- One robot needs one; 300 a year.
- It is the fixed journal on which the far side of the wrist's tilting body turns, and the leads to the tool's motor pass through it.
- Datum: the wrist's middle plane; distances in mm along the tilt axis.
- Ball bearing 65×85×10, from 59 to 69. Its inner ring reaches Ø72 and must be pressed inward from its outer side.
- Fork cheek: from 71 to 79, bore Ø69, six M4 threads on a 77 mm circle in its outer face.
- A shim of 0.2 to 0.8 mm on that face sets the bearing's play.
- Two leads, Ø5.5 and Ø4.5, lie in an open coil 53 mm across that winds as the wrist tilts.
- Room outside the cheek: Ø87.
- Up to 1.2 kN radial.

The leads want the widest hole and the bearing fixes the outside, so the pivot becomes a thin sleeve. I bore it to 59 mm. That leaves 3 mm of wall under the 64.98 mm bearing seat and 3 mm round the coil. The wall is ample: 1200 N at 7 mm from the cheek bends it with only about 1 MPa.

Behind the seat it steps up to 68.96 mm. This one diameter centres the pivot in the cheek, and its 2 mm shoulder presses the bearing's inner ring. An 85 mm flange, 4 mm thick, lies on the shim and takes six M4 screws. A thinner shim moves the shoulder inward and takes out the play.

Spigot and bearing seat must be concentric, so both are turned in one chucking, from C45 hollow bar. After drilling, the piece is blackened, which hardly changes its fits.

The part in FreeCAD (millimetres):

```python
"""Pivot."""

import math
import FreeCAD as App
import Part
from FreeCAD import Vector

SLIP = 0.04
CHEEK_OUT = 79
PIVOT_BEARING = (65, 85, 10)
PIVOT_BEARING_AT = 59
PIVOT_SPIGOT, PIVOT_BORE, PIVOT_FLANGE, PIVOT_BOLT_R, PIVOT_SHIM = 69, 59, (85, 4), 38.5, 0.5
SCREW = {3: (5.5, 2.5, 0.5, 3.4, 6.5), 4: (7, 3, 0.7, 4.5, 8), 5: (8.5, 4, 0.8, 5.5, 10), 6: (10, 5, 1, 6.6, 11), 8: (13, 6, 1.25, 9, 15), 10: (16, 8, 1.5, 11, 18), 12: (18, 10, 1.75, 13.5, 20), 16: (24, 14, 2, 17.5, 26)}


def polar(r, angle):
    return r * math.cos(math.radians(angle)), r * math.sin(math.radians(angle))


def ring(r, count, start=0):
    return [polar(r, start + 360 * k / count) for k in range(count)]


def turned(profile):
    """Revolves a profile of (radius, height) about z."""
    points = [Vector(r, 0, z) for r, z in profile]
    face = Part.Face(Part.makePolygon(points + points[:1]))
    return face.revolve(Vector(0, 0, 0), Vector(0, 0, 1), 360)


PIVOT_SCREWS = ring(PIVOT_BOLT_R, 6)
PIVOT_SEAT = CHEEK_OUT + PIVOT_SHIM

lead = 0.8
bottom = PIVOT_BEARING_AT
shoulder = PIVOT_BEARING_AT + PIVOT_BEARING[2]
top = PIVOT_SEAT + PIVOT_FLANGE[1]
bearing_r = (PIVOT_BEARING[0] - 0.02) / 2
spigot_r = (PIVOT_SPIGOT - SLIP) / 2
flange_r = PIVOT_FLANGE[0] / 2
bore_r = PIVOT_BORE / 2

blank = turned([
    # outside, from low z to high
    (bearing_r - lead, bottom),
    (bearing_r, bottom + lead),
    (bearing_r, shoulder),
    (spigot_r - lead, shoulder),
    (spigot_r, shoulder + lead),
    (spigot_r, PIVOT_SEAT),
    (flange_r - lead, PIVOT_SEAT),
    (flange_r, PIVOT_SEAT + lead),
    (flange_r, top - lead),
    (flange_r - lead, top),
    # inside, from high z to low
    (bore_r + lead, top),
    (bore_r, top - lead),
    (bore_r, bottom + lead),
    (bore_r + lead, bottom),
])

# Clearance holes through the flange
screws = [Part.makeCylinder(SCREW[4][3] / 2, PIVOT_FLANGE[1] + 2, Vector(x, y, PIVOT_SEAT - 1)) for x, y in PIVOT_SCREWS]

result = blank.cut(screws)
Part.show(result)
```
